Behind the thumb of a bionic hand, the palm cover's rim has to be left out so that the cover can pass the thumb's gear. Design the piece that closes this gap and stays with the back cover.

From the centre of the wrist face (x to the thumb, y to the palm, z to the fingers), the gap runs from x = 22 outward, y = 0 to 6, z = 11.2 to 48.6. The palm cover's outside, which the piece continues, lies at x = 24.8, 25.9, 30.2, 34 and 38 for z = 11.2, 16, 26, 35 and 50 at y = 0; its wall is 1.5 mm.

The back cover's inner face at y = 0 is at x = 24.5, 28.5, 32.1 and 36.4 for z = 16, 26, 35 and 50. The gear's housing has a radius of 11.8 about x = 22, y = 14 from z = 29 to 42.2, and a box that reaches x = 30.2 between z = 32 and 43, down to y = −6.

It carries only the touch of a hand. Quantity: 200 a year.

The strip continues a curved skin and needs a hold on the back cover, yet carries almost nothing. PA12 powder printing makes the curve and the hold in one piece, without tools.

The visible part repeats the palm cover's 1.5 mm wall up to y = 6, except where the hollow for the gear's housing cuts into it, and stops at z = 48.4, 0.2 mm short of the cover above it.

A butt joint on a 1.5 mm edge would peel, so two tongues reach 7 mm down inside the back cover and are bonded to its wall. They are 1.5 mm thick, stand 0.1 mm off the wall for the glue, and lap 2 mm up behind the strip itself.

One tongue runs from z = 14 to 28, the other from z = 37 to 48.4. Between them the wall lies too close to the gear's box: at z = 32 a tongue would reach in to about x = 29.4, and the box stands at 30.2. A hollow of radius 12.2 keeps the strip 0.4 mm off the round housing. It starts at z = 28.6, also 0.4 mm short of the housing. Started at z = 23.2, well below the housing, it would cut the strip's outer edge down to about y = 3.7 there, and leave a notch up to 2.3 mm deep in the gap that the strip should close. From z = 28.6 it takes only about 0.2 mm off that edge, which is back at y = 6 at about z = 29.

The part in CadQuery (millimetres):

```python
"""Rim strip. Closes the palm cover's rim behind the thumb, so that the cover can pass the swing gear"""

import math
import cadquery as cq

SWING_X = 22
SWING_Y = 14
GEARCASE_R = 11.8
GEARCASE_Z = (29, 42.2)
BACK_ROWS = [(-12, -24.5, 24.5, 24.5, 2), (3, -24.5, 24.5, 24.5, 2), (11, -24.5, 24.5, 24.5, 2), (16, -25.3, 25.5, 24.4, 2.02), (21, -27, 27.3, 24.3, 2.08),
             (26, -28.8, 29.6, 24.15, 2.17), (35, -31.8, 33.2, 23.8, 2.38), (50, -35.4, 37.4, 23.3, 2.82), (69, -38, 40.4, 22.3, 3.3), (88, -39, 42, 20.4, 3.7),
             (108, -39.2, 42.2, 17.6, 4)]
PALM_ROWS = [(11.2, -24.7, 24.8, 24.7, 2), (16, -25.6, 25.9, 24, 2.05), (21, -27.2, 27.6, 22.6, 2.2), (26, -29.4, 30.2, 21, 2.5), (35, -33, 34, 19, 3.1),
             (50, -36.5, 38, 17.2, 4), (69, -38.4, 41, 15.6, 4.6), (88, -39.5, 42.7, 14.2, 5), (102.8, -39.6, 42.9, 13.4, 5)]  # depths
BACK_WALL, PALM_WALL = 1, 1.5
OPENING_Z, STRIP_Y = (23.2, 48.6), 6
LAP_Z, LAP_Y, LAP_T, LAP_GLUE = ((14, 28), (37, OPENING_Z[1] - 0.2)), (-7, 2), 1.5, 0.1  # the rim strip's tongues, one below the gearcase and one from beside its upper half upward


def block(x0, x1, y0, y1, z0, z1):
    return cq.Workplane("XY").box(x1 - x0, y1 - y0, z1 - z0, centered=False).translate((x0, y0, z0))


def section(z, x0, x1, deep, n, whole, spans=20):
    """The outline across Z at z: x0 to x1 wide at y = 0, deep to +y, and to -y too if whole. n: 2 an ellipse, 6 nearly square."""
    x, half, edges = (x0 + x1) / 2, (x1 - x0) / 2, []
    for high in (deep, -deep) if whole else (deep,):
        turns = [k * math.pi / 400 for k in range(401)]
        rise = [abs(math.sin(t)) ** (2 / n) if 0 < k < 400 else 0 for k, t in enumerate(turns)]
        fine = [cq.Vector(x + half * math.copysign(abs(math.cos(t)) ** (2 / n), math.cos(t)), high * r, z) for t, r in zip(turns, rise)]
        run = [0]
        for a, b in zip(fine, fine[1:]):
            run.append(run[-1] + (b - a).Length)
        points, i = [fine[0]], 0
        for k in range(1, spans):
            s = run[-1] * k / spans
            while run[i + 1] <= s:
                i += 1
            points.append(fine[i] + (fine[i + 1] - fine[i]) * ((s - run[i]) / (run[i + 1] - run[i])))
        points.append(fine[-1])
        ways = [cq.Vector(0, math.copysign(run[-1] / spans, way * high), 0) for way in (1, -1)]
        edges.append(cq.Edge.makeSpline(points, ways, parameters=list(range(spans + 1)), scale=False))
    if not whole:
        edges.append(cq.Edge.makeLine(cq.Vector(x0, 0, z), cq.Vector(x1, 0, z)))
    return cq.Wire.assembleEdges(edges)


def even(rows, count):
    """Rows at even steps, on curves that pass through the given ones and never overshoot them."""
    steps = [math.hypot(b[0] - a[0], max(abs(v - u) for u, v in zip(a[1:4], b[1:4]))) for a, b in zip(rows, rows[1:])]
    rates = [[(v - u) / h for u, v in zip(a, b)] for a, b, h in zip(rows, rows[1:], steps)]
    slopes = [rates[0], *([2 * p * q / (p + q) if p * q > 0 else 0 for p, q in zip(a, b)] for a, b in zip(rates, rates[1:])), rates[-1]]
    out = []
    for i in range(count):
        s, k = i * sum(steps) / (count - 1), 0
        while k < len(steps) - 1 and s > steps[k]:
            s, k = s - steps[k], k + 1
        t, h = s / steps[k], steps[k]
        out.append([(1 + 2 * t) * (1 - t) ** 2 * a + t * (1 - t) ** 2 * h * p + t * t * (3 - 2 * t) * b + t * t * (t - 1) * h * q
                    for a, b, p, q in zip(rows[k], rows[k + 1], slopes[k], slopes[k + 1])])
    return out


def palm_skin(rows, wall=0):
    """Half of the palm; with a wall, the room inside it, which runs on past the rim and the ends."""
    rows = list(rows)
    if wall:
        rows = [(rows[0][0] - 1, *rows[0][1:]), *rows[1:-1], (rows[-1][0] + 1, *rows[-1][1:])]

    def lean(k, i):
        if rows[k][0] <= 12:
            return 1
        before, after = rows[max(k - 1, 0)], rows[min(k + 1, len(rows) - 1)]
        return math.hypot(1, (after[i] - before[i]) / (after[0] - before[0]))

    inner = [(z, x0 + wall * lean(k, 1), x1 - wall * lean(k, 2), deep - wall, n) for k, (z, x0, x1, deep, n) in enumerate(rows)]
    return cq.Solid.makeLoft([section(*row, whole=wall > 0) for row in even(inner, 26)])


outside, inside = (palm_skin(BACK_ROWS, BACK_WALL + LAP_GLUE + t) for t in (0, LAP_T))

strip = (
    cq.Workplane(obj=palm_skin(PALM_ROWS))
    .cut(cq.Workplane(obj=palm_skin(PALM_ROWS, PALM_WALL)))
    .intersect(block(SWING_X, 50, -1, STRIP_Y, 0, OPENING_Z[1] - 0.2))
)
for z0, z1 in LAP_Z:  # two tongues reach into the back cover, and are bonded to its wall
    for bound, y0, y1 in ((outside, LAP_Y[0], 0), (palm_skin(PALM_ROWS), 0, LAP_Y[1])):
        tongue = block(0, 50, y0, y1, z0, z1).intersect(cq.Workplane(obj=bound)).cut(cq.Workplane(obj=inside))
        strip = strip.union(tongue)

gearcase = (
    cq.Workplane("XY", origin=(SWING_X, SWING_Y, GEARCASE_Z[0] - 0.4))
    .circle(GEARCASE_R + 0.4)
    .extrude(OPENING_Z[1] - GEARCASE_Z[0] + 0.4)
)
strip = strip.cut(gearcase)  # below the gearcase the strip keeps its full height

result = strip
```
